Behind a funnel in a litter robot's throat, six flaps form a non-return valve. Inflow opens them, and they keep the catch from drifting out.

- The funnel's back is a 45° cone that points aft; its apex on the body's axis is the datum. The funnel's opening has a radius of 59 mm. Together the flaps must close it to gaps under 5 mm.
- Each flap turns on a 3 mm crosswise pin, 3.6 mm off the cone's surface above the point at radius 65 mm.
- The pin's cheeks leave 16.8 mm between them, measure 24 mm across their outsides and reach 3.4 mm from the pin's axis toward the flap's tip. A spring coil, 4.2 mm across and 2.4 mm long, sits in the middle.
- Opening angle 41°. The spring gives 1.5 to 2.2 N mm; the inflow gives about 5.7 N mm.
- With the robot held nose down, 20 N of litter rests on the six.
- Sea water. 240 flaps a year.

A stiff flap cannot fold forward through the funnel, which a cloth valve could. Each one is a 60° sector of the cone, 2 mm thick, and lies on the funnel's back when shut. Neighbours stand 0.6 mm apart, and the tips stop at radius 1.5 mm, so the largest opening is a 3 mm hole in the middle.

Two lugs, between 3 and 8 mm each side of centre, leave room for the spring between them and 0.4 mm to each cheek. Their 3.4 mm holes turn freely on the pin, as the spring is weak. The flap's root is cut away round the cheeks.

Litter puts 20 / 6 = 3.3 N on each flap. Taken 28 mm past the funnel's edge, on a section 61 × 2 mm, that is 3.3 × 28 / 41 = 2.3 MPa.

PA12 resists sea water, and powder printing forms the cone and lugs together.

The model, in build123d:

```python
"""Flap, drawn shut, at the top of the body. X runs aft along the body's axis, with the cone's apex at X = 309; Z points outward."""

import math
from build123d import *

THROAT_R = 87.5
RAKER_X = 138
RAKER_L = 28
RAKERS = 3
RAKER_BORE_R = 83.5
FLAP_X = RAKER_X + RAKERS * RAKER_L
FUNNEL_WALL = 3.5
FLAP_APEX = FLAP_X + RAKER_BORE_R + FUNNEL_WALL  # of the funnel's back, on which the flaps seat
FLAP_T = 2
FLAP_GAP = 0.6
FLAP_ROOT_R = 65
FLAP_TIP_R = 1.5
FLAP_PIN_D = 3
FLAP_PIN_L = 24
FLAP_PIN_LIFT = 3.6
FLAP_LUG_R = 3.1
FLAP_LUG_Y = (3, 8)
CUT = Mode.SUBTRACT


def outline(points, plane=Plane.XY):
    """A closed sketch through points; an inner list is a smooth curve."""
    runs = [p if isinstance(p, list) else [p] for p in points]
    with BuildSketch(plane) as sketch:
        with BuildLine():
            for run, following in zip(runs, runs[1:] + runs[:1]):
                if len(run) > 1:
                    Spline(*run)
                if run[-1] != following[0]:
                    Line(run[-1], following[0])
        make_face()
    return sketch.sketch


def block(x0, x1, y0, y1, z0, z1):
    return Solid.make_box(x1 - x0, y1 - y0, z1 - z0, Plane((x0, y0, z0)))


def around(angles):
    """Places round the body's axis."""
    return Locations(*[Rot(a, 0, 0) for a in angles])


FLAP_HINGE = Pos(FLAP_APEX - FLAP_ROOT_R, 0, FLAP_ROOT_R) * Rot(0, 45, 0) * Pos(0, 0, FLAP_PIN_LIFT)
FLAP_SIDES = Plane(FLAP_HINGE * Rot(90, 0, 0))

half, face, slant = 30, FLAP_APEX + 0.05, FLAP_T / math.sqrt(2)
with BuildPart() as flap:  # six stiff flaps make a cone that points aft: the inflow swings them open, and the catch presses them on the funnel's back
    section = outline([(face - FLAP_ROOT_R, FLAP_ROOT_R), (face - FLAP_TIP_R, FLAP_TIP_R), (face - FLAP_TIP_R + 2 * slant, FLAP_TIP_R), (face - FLAP_ROOT_R + slant, FLAP_ROOT_R + slant)])
    revolve(section.rotate(Axis.X, 90 - half), Axis.X, 2 * half)
    with around((-half, half)):
        add(block(FLAP_X, face + FLAP_T, -FLAP_GAP / 2, FLAP_GAP / 2, 0, THROAT_R), mode=CUT)
    add(FLAP_HINGE * block(-5, FLAP_LUG_R + 1.2, -FLAP_PIN_L / 2 - 0.4, FLAP_PIN_L / 2 + 0.4, -8, 5), mode=CUT)  # room for the cheeks and the spring
    with BuildPart(mode=Mode.PRIVATE) as lugs:
        with BuildSketch(FLAP_SIDES):
            Circle(FLAP_LUG_R)
            add(outline([(0, -FLAP_LUG_R), (16, -FLAP_LUG_R), (16, -2.2), (0.9, FLAP_LUG_R - 0.2)]))
            Circle(FLAP_PIN_D / 2 + 0.2, mode=CUT)
        extrude(amount=FLAP_LUG_Y[1], both=True)
        add(block(FLAP_X, FLAP_APEX, -FLAP_LUG_Y[0], FLAP_LUG_Y[0], 0, THROAT_R), mode=CUT)
    add(lugs.part)

result = flap.part
```
